- Centres one end of a breaker's closing spring and passes its force on; the same part serves both ends.
- Spring: 30 mm outside, wire 4.5, 1145 N at most, 22 mm stroke.
- A 9.9 mm guide rod runs through the spring. At one end it slides through the seat; at the other the seat rests against its head.
- Supports: the rod's head, a flat ring 18 mm across, or a flat 17 mm wide on a cross-bar.
- The spring must not rub on the rod.
- Indoors, lightly greased, 10,000 strokes.
- 8,000 a year.

The spring's coils lie outside both supports, which are 17 and 18 mm wide, so the seat has to carry the force inward as well as centre the coil. A flanged bush does both, and being round all over it is turned and reamed from free-cutting bar, then zinc-plated.

The flange is 30 mm across, as wide as the spring, and 3 mm thick. The force acts at the coil's mean diameter of 25.5 mm, 2.75 mm outside the spigot: 1145 x 2.75 / (π x 20 x 3² / 6) = 33 MPa.

The spigot is 20 mm across, in a coil with 21 mm inside. It is 7 mm long, so it guides the end coil and part of the next. The 10 mm bore slides on the rod with 0.1 mm of play and keeps the spring concentric with it. Chamfers of 0.6 mm ease the spring on.

The model, in FreeCAD:

```python
"""Spring seat."""

import FreeCAD as App
import Part
from FreeCAD import Vector

ROD_BORE = 10
SEAT_T = 3

# a turned bar along z, bored through
seat = Part.makeCylinder(30 / 2, SEAT_T)
seat = seat.fuse(Part.makeCylinder(20 / 2, 7, Vector(0, 0, SEAT_T))).removeSplitter()
seat = seat.cut(Part.makeCylinder(ROD_BORE / 2, SEAT_T + 9, Vector(0, 0, -1)))

# both ends chamfered on the outside
rims = [
    e for e in seat.Edges
    if isinstance(e.Curve, Part.Circle)
    and e.Curve.Radius > ROD_BORE / 2 + 0.1
    and abs(e.CenterOfMass.z - SEAT_T) > 0.1
]
seat = seat.makeChamfer(0.6, rims)

result = seat
Part.show(result)
```
